- Function: one sheet of the core that carries the magnets of an eight-pole servo rotor.
- Shaft seat: 17.05 mm ground steel, with a keyway 2 mm wide and 1.2 mm deep. The bonded pack is pressed on in one go.
- Magnets: eight round the core, each an arc of 40° with its inner face at a radius of 11.23 mm, including 0.03 mm for glue, and 2.67 mm thick. They must be evenly spaced, with one centred over the keyway.
- A band round the magnets holds them against 13 N each at 4,500 rpm.
- Peak torque is 3.8 N m.
- Pack: 55 mm from 110 sheets, 2.2 million sheets a year, one piece per stroke.

The magnets' seat sets the outside at 22.4 mm and the shaft sets the bore. At 17.02 mm the bore is 0.03 mm tight on the seat, and the press fit carries the torque. Between them lie 2.7 mm of steel, and the steel shaft inside helps to carry the flux.

Eight ribs space the magnets. Neighbouring arcs leave 5°, or 0.98 mm, at their inner edges, and a 0.75 mm rib leaves 0.23 mm of play. The ribs stand only 0.5 mm high. That is enough to locate a magnet while it is glued, and taller ones would lead more flux from one magnet to the next.

A tongue 1.9 mm wide reaches 0.9 mm into the bore. It runs in the keyway with 0.1 mm of play, clear of its floor, and sits midway between two ribs, so a magnet lies centred over the keyway. A compound die cuts bore and outline together from varnished 0.5 mm M400-50A, which keeps the magnets' seats true to the shaft.

CAD program (build123d, mm):

```python
"""Rotor lamination."""

from build123d import *

SHEET = 0.5
POLES, CORE_D, CORE_BORE, RIB_W, RIB_H = 8, 22.4, 17.02, 0.75, 0.5
CORE_KEY_H, CORE_KEY_PLAY = 0.9, 0.1  # a tongue in the bore lines up the ribs, and sets a magnet over the shaft's keyway
KEY_W = 2

with BuildPart() as core:
    with BuildSketch():
        Circle(CORE_D / 2)
        with PolarLocations(CORE_D / 2, POLES, 180 / POLES):  # ribs that space the magnets
            Rectangle(2 * RIB_H, RIB_W)
        Circle(CORE_BORE / 2, mode=Mode.SUBTRACT)
        with Locations((CORE_BORE / 2, 0)):
            RectangleRounded(2 * CORE_KEY_H, KEY_W - CORE_KEY_PLAY, 0.3)
    extrude(amount=SHEET)

result = core.part
```
